- Holds a display and a small computer inside a robot's head.
- Datum: centre of the display; x across, z up. The display's back and four posts of the head's shell end in one plane, where this part lies.
- Shell posts: M3 threads at (±92, ±42).
- Display: 165 x 100 mm, 0.2 kg, M3 threads at (±72, ±42). A connector, 16 wide and 36 high, stands 7 mm out of its back, centred 66 mm to one side.
- Computer: 85 x 56 mm, 0.05 kg, behind the display. M2.5 fixing points at x ±29, z −14.5 and 34.5. It needs 3 mm of air under its solder side.
- Room: further Ø9 posts at (±108, ±22) run past the plane.
- Indoors, some warmth from the electronics.
- One a year.

Display and posts end in one plane, so a flat plate does the job with no folds. I cut it by laser from 2 mm 5052. The load is only 0.25 kg, and aluminium also spreads the computer's heat.

The plate is 198 x 98 mm. In width it reaches past the shell's screws at ±92 and stays 4.5 mm clear of the further posts. In height it stays within the display.

Eight 3.4 mm holes take the screws to shell and display. The connector needs an opening, so there is a window of 36 x 50 mm at 64 mm from the middle, with room for its cable. A second window opposite keeps the plate symmetrical from left to right.

The computer stands on four pressed-in standoffs that lift it 4 mm off the plate. Their 4.2 mm holes are reamed, because a laser-cut edge is too rough for a press fit.

The part in CadQuery (millimetres):

```python
"""Screen carrier. Drawn flat: y is up here (the brief's z), and z runs from the display's back, at 0, toward the computer."""

import cadquery as cq

CLEAR = {2: 2.4, 2.5: 2.9, 3: 3.4, 4: 4.5, 5: 5.5, 6: 6.6, 8: 9}
CARRIER_POSTS = [(x, z) for x in (-92, 92) for z in (-42, 42)]
DISPLAY_BOLTS = [(x, z) for x in (-72, 72) for z in (-42, 42)]
CARRIER_W, CARRIER_H, CARRIER_T = 198, 98, 2
CARRIER_WINDOW_X, CARRIER_WINDOW = 64, (36, 50)
STANDOFF_D = 4.2
COMPUTER_Z, COMPUTER_BOLTS = 10, [(x, z) for x in (-29, 29) for z in (-24.5, 24.5)]

COMPUTER_POINTS = [(x, z + COMPUTER_Z) for x, z in COMPUTER_BOLTS]

windows = (
    cq.Workplane("XY")
    .pushPoints([(CARRIER_WINDOW_X, 0), (-CARRIER_WINDOW_X, 0)])
    .rect(*CARRIER_WINDOW)
    .extrude(CARRIER_T)
    .edges("|Z")
    .fillet(5)
)

carrier = (
    cq.Workplane("XY")
    .rect(CARRIER_W, CARRIER_H)
    .extrude(CARRIER_T)
    .edges("|Z")
    .fillet(6)
    .cut(windows)
    .faces(">Z")
    .workplane(origin=(0, 0, CARRIER_T))
    .pushPoints(CARRIER_POSTS + DISPLAY_BOLTS)
    .hole(CLEAR[3])
    .pushPoints(COMPUTER_POINTS)
    .hole(STANDOFF_D)
)

result = carrier
```
